The table of a pallet lift: it carries 40 kg and holds the locating pins. Datum: lift axis, top face z = 0, x along the line.

- Rails leave 245 mm across. Stop gates need x > 60 with y > 70, and x < −135 with y < −70.
- Two 20 h6 columns, tapped M8, come from below at (82.1, −22) and (−82.1, 22), up to z = −12. Nothing may stand proud above them.
- Pins with 8 g6 shanks: (142, −102) and (−142, 102). The second has a 6.35 mm tang from z = −7.7, flats along the line between pins.
- Ten posts with M6 × 10 studs: (0, 0), (±110, 0), (0, ±105), (−110, ±105), (110, −105), (40, 105), (110, 50).
- A 40 × 28 mm flange, top at z = −10.5, has M5 threads at x = ±14. A 20 mm collar enters it from 26 mm toward +y.
- A key must reach screws at (±19, ±19).
- 400 a year.

Stiffness matters more than strength, since the pins ride on this plate. In 15 mm 6061-T6, half the load acting 110 mm out bends it about 0.02 mm. At 304 × 238 mm it holds both pins and leaves 3.5 mm to each rail; two notches with 12 mm corners clear the gates.

It is milled from plate. Both column seats are 20 H7, 3 mm deep and bored in one set-up, because the countersunk screws above them, sunk below the top face, centre themselves and would pull a column across a loose seat. The pin seats are bored in the next set-up, located from the first. Under the second pin, a 6.5 mm slot takes the tang and fixes its angle.

The flange's pocket is 4.5 mm deep, which leaves 10.5 mm of plate over the rod. It fits the flange within 0.2 mm and runs on to y = 38, so the collar can slide in. Four 8 mm holes let the key through.

The model, in CadQuery:

```python
"""Positioning plate."""

import math
import cadquery as cq

LEAD_IN = 0.5  # chamfer at the mouth of a bore or seat
CLEARANCE = {5: 5.5, 6: 6.6, 8: 9}  # ISO 273 medium
DRILL_POINT = 118
SINK_D, SINK_DROP = 18, 1  # countersink for an M8 screw, and how far it lies under the face
COLUMN_SPAN, COLUMN_SKEW = 170, -15
COLUMN_D = 20
COLUMN_FREE = 316  # between yoke and plate
COLUMN_SEAT = 3  # depth of the seats in plate and yoke
COLUMN_SCREW = 8
COLUMN_X = COLUMN_SPAN / 2 * math.cos(math.radians(COLUMN_SKEW))
COLUMN_Y = COLUMN_SPAN / 2 * math.sin(math.radians(COLUMN_SKEW))
COLUMNS = [(COLUMN_X, COLUMN_Y), (-COLUMN_X, -COLUMN_Y)]
PLATE_L, PLATE_W, PLATE_T, PLATE_R = 304, 238, 15, 3
NOTCH_FRONT, NOTCH_REAR, NOTCH_W, NOTCH_R = 23, 99, 53, 12  # room for the stop gates
BOLT_X, BOLT_Y = 110, 105
BOLT_BY_NOTCH_X, BOLT_BY_NOTCH_Y = 40, 50
BOLTS = [(i * BOLT_X, j * BOLT_Y) for i in (-1, 0, 1) for j in (-1, 0, 1) if (i, j) != (1, 1)] + [(BOLT_BY_NOTCH_X, BOLT_Y), (BOLT_X, BOLT_BY_NOTCH_Y)]
PIN_X, PIN_Y = 142, -102
PINS = [(PIN_X, PIN_Y), (-PIN_X, -PIN_Y)]
KEY_HOLE = 8  # a hex key reaches the cylinder's screws through these
POST_THREAD = 6
PIN_SEAT = 8
PIN_LEAD_IN = 0.3
DIAMOND_ROOT = 0.8
DIAMOND_TURN = math.degrees(math.atan2(PIN_Y, PIN_X)) + 90  # its lands lie across the line between the pins
TANG_SLOT_W, TANG_SLOT_L, TANG_SLOT_R = 6.5, 9.5, 2  # two flats on its shank make a tang, which this slot under its seat clocks
DIAMOND_SEAT_DEPTH, DIAMOND_SEAT_DRILLED, PIN_SEAT_DRILL = 8.5, 9, PIN_SEAT - 0.3  # the drill's point leads the tang in
TANG_DROP = DIAMOND_SEAT_DEPTH - DIAMOND_ROOT  # tang and slot begin so far under the plate's top, and the tang's root stays clear of the seat's floor
COLLAR_D = 20
COUPLING_L = 24.5
KEEPER_L = 40
KEEPER_W = 28
KEEPER_R = 5
KEEPER_PLAY, HOOK_TRAVEL = 0.2, 26  # its pocket in the plate clocks it, and runs on toward +y to let the collar in
RECESS_L, RECESS_NEAR, RECESS_FAR = KEEPER_L + KEEPER_PLAY, -(KEEPER_W + KEEPER_PLAY) / 2, HOOK_TRAVEL + COLLAR_D / 2 + 2
KEEPER_SCREW = 5
KEEPER_SCREW_X = 14
KEEPER_SCREWS = [(KEEPER_SCREW_X, 0), (-KEEPER_SCREW_X, 0)]
ABSORBER_L = 67
BAR_H = 35
BAR_DROP = 56  # from the plate's top to the bars' top, lowered
SEAT_Z = 26
TIE_SQUARE = 38
ROD_OUT = 30
# Heights in the lowered unit, from the foot of its shock absorber; they serve only to find RECESS_DEPTH. The plate itself is drawn with its top at z = 0
YOKE_Z = ABSORBER_L  # top of the yoke, which joins the columns' lower ends
PLATE_Z = YOKE_Z + COLUMN_FREE + PLATE_T  # the plate's top
BODY_Z = PLATE_Z - BAR_DROP - BAR_H
CYLINDER_Z = BODY_Z + SEAT_Z
COLLAR_Z = CYLINDER_Z + ROD_OUT + COUPLING_L  # the plate rests on the collar
RECESS_DEPTH = COLLAR_Z - (PLATE_Z - PLATE_T)


def turned(*points):
    """A turned piece from its half section, as (radius, z)."""
    return cq.Workplane("XZ").polyline(points).close().revolve(360, (0, 0, 0), (0, 1, 0))


def bore(d, depth, lead=LEAD_IN):
    """Cutter for a hole down from z = 0 with a lead-in."""
    r = d / 2
    return turned((0, 0), (r + lead, 0), (r, -lead), (r, -depth), (0, -depth))


def drilled(d, depth):
    """Cutter for a blind hole down from z = 0 that ends in the drill's point."""
    point = d / 2 / math.tan(math.radians(DRILL_POINT / 2))
    return turned((0, 0), (d / 2, 0), (d / 2, -depth), (0, -depth - point))


def countersunk(depth):
    """Cutter for a column screw, down from z = 0."""
    r, hole = SINK_D / 2, CLEARANCE[COLUMN_SCREW] / 2
    return turned((0, 0), (r, 0), (r, -SINK_DROP), (hole, hole - r - SINK_DROP), (hole, -depth), (0, -depth))


def plate_corners():
    """The plate's outline, as (x, y, corner radius)."""
    x, y = PLATE_L / 2, PLATE_W / 2
    return [
        (-x, y, PLATE_R), (x - NOTCH_REAR, y, PLATE_R), (x - NOTCH_REAR, y - NOTCH_W, NOTCH_R), (x, y - NOTCH_W, PLATE_R),
        (x, -y, PLATE_R), (NOTCH_FRONT - x, -y, PLATE_R), (NOTCH_FRONT - x, NOTCH_W - y, NOTCH_R), (-x, NOTCH_W - y, PLATE_R),
    ]


plate = cq.Workplane("XY").polyline([(x, y) for x, y, _ in plate_corners()]).close().extrude(-PLATE_T)
for x, y, radius in plate_corners():
    plate = plate.edges(cq.selectors.NearestToPointSelector((x, y, -PLATE_T / 2))).fillet(radius)

for x, y in COLUMNS:
    plate = plate.cut(countersunk(PLATE_T).translate((x, y, 0)))
    # both seats are 20 H7, and hold the columns to their pitch against the countersunk screws' side pull
    seat = bore(COLUMN_D, COLUMN_SEAT).rotate((0, 0, 0), (1, 0, 0), 180)
    plate = plate.cut(seat.translate((x, y, -PLATE_T)))

plate = plate.cut(bore(PIN_SEAT, PLATE_T, lead=PIN_LEAD_IN).translate((*PINS[0], 0)))

# the diamond pin's seat, with the slot for its tang below
plate = plate.cut(bore(PIN_SEAT, DIAMOND_SEAT_DEPTH, lead=PIN_LEAD_IN).translate((*PINS[1], 0)))
plate = plate.cut(drilled(PIN_SEAT_DRILL, DIAMOND_SEAT_DRILLED).translate((*PINS[1], 0)))
tang_slot = (
    cq.Workplane("XY", origin=(*PINS[1], -PLATE_T))
    .transformed(rotate=(0, 0, DIAMOND_TURN))
    .rect(TANG_SLOT_W, TANG_SLOT_L)
    .extrude(PLATE_T - TANG_DROP)
    .edges("|Z")
    .fillet(TANG_SLOT_R)
)
plate = plate.cut(tang_slot)

# pocket for the coupling flange
recess = (
    cq.Workplane("XY", origin=(0, (RECESS_NEAR + RECESS_FAR) / 2, -PLATE_T))
    .rect(RECESS_L, RECESS_FAR - RECESS_NEAR)
    .extrude(RECESS_DEPTH)
    .edges("|Z")
    .fillet(KEEPER_R)
)
plate = plate.cut(recess)

plate = plate.pushPoints(BOLTS).hole(POST_THREAD)
plate = plate.rarray(TIE_SQUARE, TIE_SQUARE, 2, 2).hole(KEY_HOLE)
plate = plate.pushPoints(KEEPER_SCREWS).hole(CLEARANCE[KEEPER_SCREW])

result = plate
```
